- Carries the motor, gear pins and lower output bearing of a steering servo. Datum: case centre, z from its floor; mm.
- Case below at z 24.4, cover above at 35.5 (mouth 56.2×25.8); 2.5 screws pass at (±26.2, ±11) through the case's 4.6 channels.
- Motor, x 12.05: can 24.4 across, face z 30, boss 6.4×1.5, M2.5 holes y ±8.5, 5.0 pinion up to z 35.2.
- x 0: 5.5 bush, z 31–33.3; 20.2 wheel above, to z 35.
- x 13: 2.985 pin from z 36.8, 70 N; bell, bore 11.6, from z 36.4; pinion from z 42.
- x −15.4: bearing 14×4 from z 29, 320 N; potentiometer under z 27, 6.0 bush, 1.5 peg 5 toward −x, screws y ±9.5 at z 24.8.
- Output's 2.5 pin, radius 8.3, z 34.9–38.9; stop it 95° either way from −x, 295 N.
- Opening 60.5×30. Dust, fuel; 20,000 yearly.

Seats, bosses and stops at this many heights suit a moulding, and PA6-GF30 is stiff enough to hold the gear centres.

The floor is 1.8 mm thick. One core forms the bearing's seat, 0.06 mm tight, and the potentiometer's pilot below it, so the two are in line.

A hood grips the motor's boss and bridges the pinion with a 1.6 mm roof, 1.2 mm under the pin. It is cut back to a radius of 10.3 mm about x 0, so that the wheel can drop past it and mesh through the opening. The post on the hood holds the pin over 5 mm and fits inside the bell.

The stop pin overlaps its blocks by 3.6 mm, and each block has a round seat 2.1 mm wide, so 295 N gives 295/(2.1 x 3.6) = 39 MPa. The seat has 2.4 mm behind it, and the block splays out into the side wall. They are cored from below to avoid thick lumps.

Lips 1 mm high locate the cover, and four 4.3 mm pegs enter the case's channels.

The model, in build123d:

```python
"""Gear deck."""

import math
from typing import NamedTuple
from build123d import *

COVER_L, COVER_W, COVER_R = 59.0, 28.6, 0.9  # deck and top cover, at their widest
MIDDLE_TOP = 24.4
DECK_TOP = 35.5
WALL, DRAFT, SIDE_DRAFT = 1.4, 1.0, 0.6
SLIP, PEG_PLAY = 0.1, 0.15  # play a side of the lips, and of the deck's pegs in the extrusion
LEAD_IN, INSIDE_R, SEAM = 0.3, 0.5, 0.2  # SEAM: the broken edges where deck and top cover meet
SCREW_X, SCREW_Y = 26.2, 11.0  # case screws
SCREW_HOLE = 2.8
CORNERS = [(sx * SCREW_X, sy * SCREW_Y) for sx in (-1, 1) for sy in (-1, 1)]
SEAT_R = 12.45
CHANNEL_D = 4.6


class Gear(NamedTuple):
    module: float
    teeth: int
    shift: float
    thinning: float = 0.04  # of each tooth: half the backlash

    @property
    def tip(self):
        return round(self.module * (self.teeth + 2 + 2 * self.shift), 3)

    @property
    def root(self):
        return round(self.module * (self.teeth - 2.5 + 2 * self.shift), 3)

    @property
    def pilot(self):
        """The smallest diameter of a hub that sits on these teeth: it clears their root fillets."""
        return round(self.root + 0.6 * self.module, 1)


def centres(pinion, wheel):
    return round(pinion.module * (pinion.teeth + wheel.teeth) / 2, 3)


MOTOR_PINION, WHEEL_1 = Gear(0.3, 14, 0.3), Gear(0.3, 66, -0.3)
PINION_2, WHEEL_3 = Gear(0.5, 11, 0.4, 0.02), Gear(0.5, 41, -0.4, 0.02)
PINION_3, OUTPUT_GEAR = Gear(0.7, 11, 0.4, 0.02), Gear(0.7, 33, -0.4, 0.02)
MOTOR_EASE = 0.05  # opens the motor's mesh, whose centres come from two mould halves: it then runs 0.1 closer or wider
OUTPUT_X, MOTOR_X, IDLER_X = -centres(PINION_3, OUTPUT_GEAR), centres(MOTOR_PINION, WHEEL_1) + MOTOR_EASE, centres(PINION_2, WHEEL_3)
TRAVEL = 95  # degrees each way, to the stops
END_PLAY = 0.1
PRESS = 0.04
PINION_1_Z = 33.4
PINION_2_Z = 42.0
THRUST_D, THRUST_H = 4.5, 0.3  # plain thrust faces inside the teeth's roots, on the first pinion and on the deck's post
PIN_BORE = 3.0
BUSH_D = 5.5
BUSH_H = 2.3
BUSH_PROUD = 0.2
BUSH_GRIP = 0.06
LOW_BUSH_Z = PINION_1_Z - END_PLAY - BUSH_H
IDLER_PIN_Z = 36.8


class Bearing(NamedTuple):
    z: float
    outside: float
    width: float
    inner_ring: float  # its outside diameter
    outer_ring: float  # its inside diameter

    @property
    def top(self):
        return self.z + self.width


LOW_BEARING = Bearing(29.0, 14.0, 4.0, 9.4, 12.4)  # MR148ZZ, static rating 386 N
BEARING_GRIP = 0.06
RELIEF = 0.2
STOP_R = 8.3
STOP_D = 2.5
FLOOR_Z, FLOOR_TOP = 30.0, 31.8
LIP_T, LIP_H, PEG_H = 0.9, 1.0, 1.5
BLOCK_R = 2.5  # corner blocks round the case screws
HOOD_D, HOOD_ROOF, HOOD_TOP, POST_D = 9.8, 35.6, 37.2, 5.8
POST_TOP = PINION_2_Z - 2 * END_PLAY
BUSH_BOSS_D, RIB_T = 8.3, 1.1
CUP_D, CUP_Z, CUP_TOP = 17.0, 27.0, 33.1  # holds the lower bearing, and under it the potentiometer
STOP_TOP, STOP_FACE, STOP_BACK, STOP_WALL = 38.5, 0.7, 6.5, 2.4  # stop blocks, for 295 N at stall; along the case from the pin's centre
STOP_INSIDE, STOP_KNEE, STOP_OUTSIDE, STOP_SPLAY = 6.5, 9.8, 12.6, 40  # across it, and the angle at which they splay out to the wall
MOTOR_BOSS_D = 6.4
MOTOR_SCREW_Y = 8.5
SPOT_FACE_D, SPOT_FACE = 5.4, 0.4  # under the motor screws' heads
POT_BUSH_D = 6.0
POT_EAR_Y = 9.5
POT_EAR_DROP = 2.2
POT_EAR_W = 4.6
POT_SCREW_D = 2.2
POT_KEY_X, POT_KEY_D = -5.0, 1.5  # a peg that lets it go on one way round only
UP = (Align.CENTER, Align.CENTER, Align.MIN)
DOWN = (Align.CENTER, Align.CENTER, Align.MAX)


def level(z):
    return Plane.XY.offset(z)


def polar(r, degrees):
    return r * math.cos(math.radians(degrees)), r * math.sin(math.radians(degrees))


def lean(height, degrees):
    return height * math.tan(math.radians(degrees))


def half_section(*points):
    """A closed (radius, z) outline, to be revolved about Z."""
    with BuildSketch(Plane.XZ) as section:
        with BuildLine():
            Polyline(*points, close=True)
        make_face()
    return section.sketch


def peg(d, height):
    """A drafted peg that stands on z = 0, with a lead-in at its tip."""
    with BuildPart() as part:
        Cone(d / 2, d / 2 - lean(height, DRAFT), height, align=UP)
        chamfer(part.edges().sort_by(Axis.Z)[-1], LEAD_IN)
    return part.part


def case_room(mouth, floor, wall):
    """A drafted room in the deck or the top cover, with a block left in each corner for a case screw."""
    with BuildPart() as room:
        with BuildSketch(level(mouth)):
            Rectangle(COVER_L - 2 * wall, COVER_W - 2 * wall)
            with GridLocations(2 * (SCREW_X + BLOCK_R), 2 * (SCREW_Y + BLOCK_R), 2, 2):
                RectangleRounded(4 * BLOCK_R, 4 * BLOCK_R, BLOCK_R - 0.6, mode=Mode.SUBTRACT)
        extrude(amount=floor - mouth, taper=SIDE_DRAFT)
        rising = room.edges().filter_by(lambda edge: edge.bounding_box().size.Z > 1)
        at_walls = rising.filter_by(lambda edge: abs(edge.center().X) > COVER_L / 2 - wall - 0.3 or abs(edge.center().Y) > COVER_W / 2 - wall - 0.3)
        fillet(at_walls + room.edges().filter_by_position(Axis.Z, floor - 0.01, floor + 0.01), INSIDE_R)
    return room.part


def hood_pocket():
    """Grips the motor's boss without play, and houses the motor pinion."""
    with BuildPart() as pocket:
        r = (MOTOR_BOSS_D - PRESS) / 2
        revolve(half_section((0, FLOOR_Z), (r + LEAD_IN, FLOOR_Z), (r, FLOOR_Z + LEAD_IN), (r, FLOOR_TOP), (r - lean(HOOD_ROOF - FLOOR_TOP, 3), HOOD_ROOF), (0, HOOD_ROOF)))
    return pocket.part


def stop_block():
    """A block that splays out to the deck's side wall, with a round seat for the stop pin, and its core from below; drawn about the output axis."""
    x, y = polar(STOP_R, 180 - TRAVEL)
    face, back, way_r = x + STOP_FACE, x + STOP_BACK, LOW_BEARING.outside / 2 + LEAD_IN
    with BuildPart() as block:
        with BuildSketch(level(FLOOR_TOP)):
            Polygon((face, STOP_INSIDE), (back, STOP_INSIDE), (back + lean(STOP_OUTSIDE - STOP_INSIDE, STOP_SPLAY), STOP_OUTSIDE),
                    (face - lean(STOP_OUTSIDE - STOP_KNEE, STOP_SPLAY), STOP_OUTSIDE), (face, STOP_KNEE), align=None)
        extrude(amount=STOP_TOP - FLOOR_TOP, taper=SIDE_DRAFT)
        with Locations((0, 0, FLOOR_TOP)):  # the lower bearing's way in
            Cone(way_r, way_r + 0.07, STOP_TOP - FLOOR_TOP, align=UP, mode=Mode.SUBTRACT)
        with Locations((x, y, FLOOR_TOP)):
            Cone(STOP_D / 2 - 0.04, STOP_D / 2 + 0.03, STOP_TOP - FLOOR_TOP, align=UP, mode=Mode.SUBTRACT)
    front, inside, outside = x + STOP_D / 2 + STOP_WALL, STOP_INSIDE + STOP_WALL, STOP_OUTSIDE - LIP_T
    with BuildPart() as core:
        with BuildSketch(level(FLOOR_Z)):
            Polygon((front, inside), (back, inside), (back + lean(outside - inside, STOP_SPLAY), outside), (x, outside), (front, STOP_KNEE), align=None)
        extrude(amount=STOP_TOP - STOP_WALL - FLOOR_Z, taper=SIDE_DRAFT)
        fillet(core.edges().filter_by_position(Axis.Z, FLOOR_Z + 1, STOP_TOP), INSIDE_R)
    return block.part, core.part


with BuildPart() as hood:  # bridges the motor pinion and carries the short pin; cut back all the way up, so that the first wheel passes
    with Locations((MOTOR_X, 0, FLOOR_TOP)):
        Cone(HOOD_D / 2, HOOD_D / 2 - lean(HOOD_TOP - FLOOR_TOP, DRAFT), HOOD_TOP - FLOOR_TOP, align=UP)
    with Locations((IDLER_X, 0, HOOD_TOP)):
        Cone(POST_D / 2, POST_D / 2 - 0.08, POST_TOP - THRUST_H - HOOD_TOP, align=UP)
    with Locations((IDLER_X, 0, POST_TOP)):
        Cone(THRUST_D / 2 + THRUST_H, THRUST_D / 2, THRUST_H, align=DOWN)
    with Locations((0, 0, FLOOR_TOP)):
        Cone(WHEEL_1.tip / 2 + 0.2, WHEEL_1.tip / 2 + 0.3, POST_TOP - FLOOR_TOP, align=UP, mode=Mode.SUBTRACT)
cup_r, seat_r, relief_r, pilot_r = CUP_D / 2, (LOW_BEARING.outside - BEARING_GRIP) / 2, LOW_BEARING.outer_ring / 2, (POT_BUSH_D + SLIP) / 2
with BuildPart() as cup:
    revolve(half_section((0, CUP_Z), (cup_r - 0.05, CUP_Z), (cup_r, FLOOR_Z), (cup_r, FLOOR_TOP), (cup_r - 0.05, CUP_TOP), (0, CUP_TOP)))
with BuildPart() as bore:  # the lower bearing's seat and the potentiometer's pilot, in line from one core
    floor = LOW_BEARING.z - RELIEF
    revolve(half_section((0, CUP_Z), (pilot_r + LEAD_IN, CUP_Z), (pilot_r, CUP_Z + LEAD_IN), (pilot_r, floor), (relief_r, floor), (relief_r, LOW_BEARING.z),
                         (seat_r, LOW_BEARING.z), (seat_r, CUP_TOP - LEAD_IN), (seat_r + LEAD_IN, CUP_TOP), (0, CUP_TOP)))
    with Locations((POT_KEY_X, 0, CUP_Z)):
        Cylinder(POT_KEY_D / 2 + SLIP, floor - CUP_Z, align=UP)
with BuildPart() as lips:  # they locate the top cover
    with BuildSketch(level(DECK_TOP)):
        Rectangle(COVER_L - 2 * (WALL + SLIP), COVER_W - 2 * (WALL + SLIP))
    extrude(amount=LIP_H, taper=2)
    chamfer(lips.faces().sort_by(Axis.Z)[-1].edges(), LEAD_IN)
    with BuildSketch(level(DECK_TOP)):
        Rectangle(COVER_L - 2 * (WALL + SLIP + LIP_T), COVER_W - 2 * (WALL + SLIP + LIP_T))
        with GridLocations(2 * SCREW_X, 2 * SCREW_Y, 2, 2):
            Rectangle(2 * (BLOCK_R + 0.4), 2 * (BLOCK_R + 0.4))
    extrude(amount=LIP_H, mode=Mode.SUBTRACT)
stop, stop_core = stop_block()
with BuildPart() as deck:
    with BuildSketch(level(DECK_TOP)):
        RectangleRounded(COVER_L, COVER_W, COVER_R)
    extrude(amount=MIDDLE_TOP - DECK_TOP, taper=SIDE_DRAFT)
    chamfer(deck.faces().sort_by(Axis.Z)[-1].edges(), SEAM)
    add(case_room(MIDDLE_TOP, FLOOR_Z, WALL + 0.1), mode=Mode.SUBTRACT)
    add(case_room(DECK_TOP, FLOOR_TOP, WALL + SLIP + LIP_T), mode=Mode.SUBTRACT)
    add(lips.part)
    with Locations(*[Location((x, y, MIDDLE_TOP), (180, 0, 0)) for x, y in CORNERS]):  # the pegs enter the middle case's channels
        add(peg(CHANNEL_D - 2 * PEG_PLAY, PEG_H))

    # Under the floor: a cross rib and the potentiometer's bosses
    with BuildSketch(level(FLOOR_Z)):
        with Locations((MOTOR_X - SEAT_R - RIB_T, 0)):
            Rectangle(RIB_T, COVER_W - 2 * WALL)
    extrude(amount=-3.5, taper=SIDE_DRAFT)
    with Locations(*[(OUTPUT_X, side * POT_EAR_Y, CUP_Z - POT_EAR_DROP) for side in (1, -1)]):
        Cone(POT_EAR_W / 2 - 0.06, POT_EAR_W / 2, FLOOR_Z - CUP_Z + POT_EAR_DROP, align=UP)

    # Bearing cup, stops, hood and centre bush
    with Locations((OUTPUT_X, 0)):
        add([cup.part, stop, stop.mirror(Plane.XZ)])
        add([bore.part, stop_core, stop_core.mirror(Plane.XZ)], mode=Mode.SUBTRACT)
    add(hood.part)
    with Locations((MOTOR_X, 0)):
        add(hood_pocket(), mode=Mode.SUBTRACT)
    bush_top = LOW_BUSH_Z + BUSH_H - BUSH_PROUD
    with Locations((0, 0, bush_top)):
        Cylinder(BUSH_BOSS_D / 2, bush_top - FLOOR_TOP, align=DOWN)
        Cylinder((BUSH_D - BUSH_GRIP) / 2, BUSH_H - BUSH_PROUD, align=DOWN, mode=Mode.SUBTRACT)
        Cone(BUSH_D / 2 - 0.15, BUSH_D / 2 + 0.15, LEAD_IN, align=DOWN, mode=Mode.SUBTRACT)
    with Locations((IDLER_X, 0, POST_TOP)):
        Cylinder(PIN_BORE / 2, POST_TOP - IDLER_PIN_Z, align=DOWN, mode=Mode.SUBTRACT)
        Cone(PIN_BORE / 2 - 0.15, PIN_BORE / 2 + 0.15, LEAD_IN, align=DOWN, mode=Mode.SUBTRACT)

    # Screw holes
    with Locations(*[(OUTPUT_X, side * POT_EAR_Y, CUP_Z - POT_EAR_DROP) for side in (1, -1)]):
        Cylinder(0.82 * POT_SCREW_D / 2, 6, align=UP, mode=Mode.SUBTRACT)
        Cone(POT_SCREW_D / 2 + 0.1, POT_SCREW_D / 2 - 0.3, 0.5, align=UP, mode=Mode.SUBTRACT)
    with Locations(*[(MOTOR_X, side * MOTOR_SCREW_Y, FLOOR_Z) for side in (1, -1)]):
        Cylinder(SCREW_HOLE / 2, FLOOR_TOP - FLOOR_Z, align=UP, mode=Mode.SUBTRACT)
        with Locations((0, 0, FLOOR_TOP - FLOOR_Z)):
            Cone(SPOT_FACE_D / 2 - 0.1, SPOT_FACE_D / 2, SPOT_FACE, align=DOWN, mode=Mode.SUBTRACT)
    with Locations(*[(x, y, DECK_TOP) for x, y in CORNERS]):
        Cone(SCREW_HOLE / 2 - 0.08, SCREW_HOLE / 2 + 0.06, DECK_TOP - MIDDLE_TOP + PEG_H, align=DOWN, mode=Mode.SUBTRACT)

result = deck.part
```
